Under the belly of an outdoor rover hangs a braking resistor on a heat sink that can reach about 135 °C. Fingers and stones must be kept off it, while air still flows through as the rover drives.

The datum is the centre of the mounting plane, the underside of a flat heat shield 290.5 mm above the ground. The sink is 140 mm long in the direction of travel and 242.4 mm wide, and its fins end 57 mm below the datum. They run fore and aft at 12 mm pitch, with the middle fin on the centre line. The shield has M4 nuts at ±89.5 mm along and ±100 mm across. Its own two side walls, 159.2 mm long and 66.6 mm deep, already close left and right, with their outer faces at ±133 mm.

Keep 10 mm of air round the sink and stay 140 mm off the ground. The guard must come off from below. 40 a year.

The shield closes two sides already, so the guard needs only a floor, a front and a back. That makes a hat with four straight bends, laser-cut from 1.5 mm 5052. Bare aluminium stands the heat and the wet.

Inside it is 160 mm long, which leaves 10 mm at each end of the sink and lets the shield's walls fit between. It is 266 mm wide, to match their outer faces, and 68.5 mm deep, which leaves 10 mm under the fins.

The slots are 6 mm wide, too narrow for a finger. They stand at the fins' 12 mm pitch, one before each of the 20 gaps, so air goes straight between the fins. Front and back have 20 slots each. The floor has two rows of 20, parted by an 8 mm rib, and they let water and grit fall out.

Two 16 mm feet turn outward, with four 5.5 mm holes that give the M4 screws some float from below.

The part in CadQuery (millimetres):

```python
"""Resistor guard. A hat that hangs from its feet; air passes its slots, and no finger does."""

import math
import cadquery as cq

FLOAT_HOLE = 5.5  # gives the M4 screws float under the heat shield's nuts
SINK_L = 140
SINK_BASE = 4
FINS = 21
FIN_T = 2.4
FIN_H = 28
FIN_PITCH = 12
SINK_W = (FINS - 1) * FIN_PITCH + FIN_T
HANGER_L = 25
GUARD_T = 1.5
GUARD_GAP = 10
GUARD_FOOT = 16
GUARD_SLOT = 6
GUARD_RIB = 8
GUARD_SCREW_Y = 100
GUARD_X, GUARD_Y = SINK_L / 2 + GUARD_GAP + GUARD_T, math.ceil(SINK_W / 2 + GUARD_GAP + GUARD_T)
GUARD_H = HANGER_L + SINK_BASE + FIN_H + GUARD_GAP + GUARD_T


def four(x, y):
    """The corners of a rectangle about the origin."""
    return [(s * x, t * y) for s in (1, -1) for t in (1, -1)]


def at_bend(edge):
    """True for edges at the bends, false for those at the tips of the feet."""
    return abs(edge.Center().x) < GUARD_X + GUARD_T


GUARD_HOLES = four(GUARD_X + GUARD_FOOT / 2, GUARD_SCREW_Y)
FLOOR_SLOT, SIDE_SLOT = GUARD_X - 1.5 * GUARD_RIB, GUARD_H - 2 * GUARD_RIB

inside = [(GUARD_X + GUARD_FOOT, 0), (GUARD_X - GUARD_T, 0), (GUARD_X - GUARD_T, GUARD_T - GUARD_H)]
outside = [(GUARD_X, -GUARD_H), (GUARD_X, -GUARD_T), (GUARD_X + GUARD_FOOT, -GUARD_T)]
outline = inside + [(-x, z) for x, z in inside[::-1] + outside[::-1]] + outside

# Bent sheet, with concentric radii at each bend
guard = cq.Workplane("XZ").polyline(outline).close().extrude(GUARD_Y, both=True)
guard = guard.edges("|Y").edges("not (>Z or <Z)").filter(at_bend).fillet(GUARD_T)
guard = guard.edges("|Y").edges(">Z or <Z").filter(at_bend).fillet(2 * GUARD_T)

# Rows of slots, one before each gap between the fins
floor_slots = (
    cq.Workplane("XY")
    .rarray(FLOOR_SLOT + GUARD_RIB, FIN_PITCH, 2, FINS - 1)
    .slot2D(FLOOR_SLOT, GUARD_SLOT)
    .extrude(-GUARD_H)
)
side_slots = (
    cq.Workplane("YZ", origin=(0, 0, -GUARD_H / 2))
    .rarray(FIN_PITCH, 1, FINS - 1, 1)
    .slot2D(SIDE_SLOT, GUARD_SLOT, 90)
    .extrude(GUARD_X, both=True)
)
screw_holes = cq.Workplane("XY").pushPoints(GUARD_HOLES).circle(FLOAT_HOLE / 2).extrude(-GUARD_T)

result = guard.cut(floor_slots).cut(side_slots).cut(screw_holes)
```
